A wooden sideboard stands on four corner posts that also serve as its legs. This is the front left one; 300 are needed a year.

Heights are from the ground, depths from the post's two outer faces.
- The top's underside is at 825 mm. A 4 mm glide goes under the foot, held by one central 3.5 × 16 mm screw.
- A front rail and a side rail meet the post at right angles at two levels. Their shoulders stop 35 mm from the outer faces. Tenons are 24 mm long, 9.8 mm thick and start 9.1 mm in; they span 132 to 177 and 793 to 813 mm. Their inner end corners are cut off at 45 degrees, so that they clear each other. 
- A 6 mm side panel, 9 mm in, enters the rear-facing side by 7 mm, from 177 to 792 mm.
- Shadow lines 10 mm high and 5 mm deep run round the outside from 143 and 815 mm.
- Load: 900 N down, with a child on the door and an uneven floor.
- An inner upright is glued to the rear-facing side, 15.5 to 35 mm in.
- Heated rooms; it gets dragged.

The rails' shoulders set a 35 mm square section. I make post and leg from one length of planed ash, so the leg isn't joined on at the lower rail, where it is loaded most. It is sawn, then routed on four faces.

The mortises are 10 mm wide and 25 mm deep, 1 mm deeper than the tenons. They are only 0.2 mm taller, so their ends set the rails' height. A 3 mm hole in each corner lets the square tenon in after a round cutter.

The weakest section is at the lower shadow line, where both mortises also cut in. About 480 mm² remains, so 900 N gives 1.9 MPa, which is little for ash along the grain. Only 4 mm of wood separates shadow line and mortise, so the tenons must be well glued.

The panel groove is 6.2 mm wide and 8 mm deep, on the rear-facing side only. The long corners have a 3 mm radius, and the foot is chamfered 2.5 mm against splintering when the sideboard is dragged.

CAD program (CadQuery, mm):

```python
"""Front left post."""

import cadquery as cq

HEIGHT = 850
TOP_T, POST, FOOT_CHAMFER = 25, 35, 2.5
CORNER_R = 3
LOWER_Z, LOWER_H, UPPER_H = 120, 65, 40
SHADOW_Z, SHADOW_W, SHADOW_DEEP = 143, 10, 5
GLIDE_T = 4
CASE_Z = HEIGHT - TOP_T
UPPER_Z = CASE_Z - UPPER_H
FIT = 0.2  # room in a glued joint
RECESS = 9
PANEL_T = 6
GROOVE_DEEP = 8
TENON_T = 10
SHOULDER = 12
MORTISE_DEEP, DOGBONE_D, DOGBONE_IN = 25, 3, 1  # drilled corners square the mortises
GROOVE_W = PANEL_T + FIT
PANEL_Z = (LOWER_Z + LOWER_H - GROOVE_DEEP, UPPER_Z + GROOVE_DEEP)
LOWER = {"tenon": (LOWER_Z + SHOULDER, PANEL_Z[0]), "shadow": SHADOW_Z}
UPPER = {"tenon": (PANEL_Z[1], CASE_Z - SHOULDER), "shadow": CASE_Z - SHADOW_W}
SIDES = (-1, 1)
SMALL_PILOT_D = 2.5
SHORT_PILOT = 16


def dogbones(tenon_h):
    """The holes in the corners of a mortise, across and along it."""
    return [(i * (TENON_T / 2 - DOGBONE_IN), j * ((tenon_h + FIT) / 2 - DOGBONE_IN)) for j in SIDES for i in SIDES]


def mortise(face, tenon_h, depth):
    """Its square ends set the height of the rail."""
    return (
        face.rect(TENON_T, tenon_h + FIT)
        .extrude(depth)
        .pushPoints(dogbones(tenon_h))
        .circle(DOGBONE_D / 2)
        .extrude(depth)
    )


def make_post():
    """Post and leg in one, about its axis; +X and +Y are its inner faces."""
    half = POST / 2
    post = (
        cq.Workplane("XY", origin=(0, 0, GLIDE_T))
        .box(POST, POST, CASE_Z - GLIDE_T, centered=(True, True, False))
        .faces("<Z")
        .edges()
        .chamfer(FOOT_CHAMFER)
    )
    rounded = cq.Workplane("XY").rect(POST, POST).extrude(CASE_Z).edges("|Z").fillet(CORNER_R)
    post = post.intersect(rounded)

    step = SHADOW_DEEP - half
    for level in (LOWER, UPPER):
        shadow = (
            cq.Workplane("XY", origin=(0, 0, level["shadow"]))
            .polyline([(-half, -half), (half, -half), (half, step), (step, step), (step, half), (-half, half)])
            .close()
            .extrude(SHADOW_W)
        )
        post = post.cut(shadow)

    # mortises
    for plane, origin, inward in (("YZ", (half, 0, 0), -1), ("XZ", (0, half, 0), 1)):
        for low, high in (LOWER["tenon"], UPPER["tenon"]):
            face = cq.Workplane(plane, origin=origin).center(RECESS + (TENON_T - POST) / 2, (low + high) / 2)
            post = post.cut(mortise(face, high - low, inward * MORTISE_DEEP))

    groove = (
        cq.Workplane("XZ", origin=(0, half, 0))
        .center(RECESS + (GROOVE_W - POST) / 2, sum(PANEL_Z) / 2)
        .slot2D(PANEL_Z[1] - PANEL_Z[0] + GROOVE_W, GROOVE_W, 90)
        .extrude(GROOVE_DEEP)
    )
    pilot = cq.Workplane("XY", origin=(0, 0, GLIDE_T)).circle(SMALL_PILOT_D / 2).extrude(SHORT_PILOT)
    return post.cut(groove).cut(pilot)


result = make_post()
```
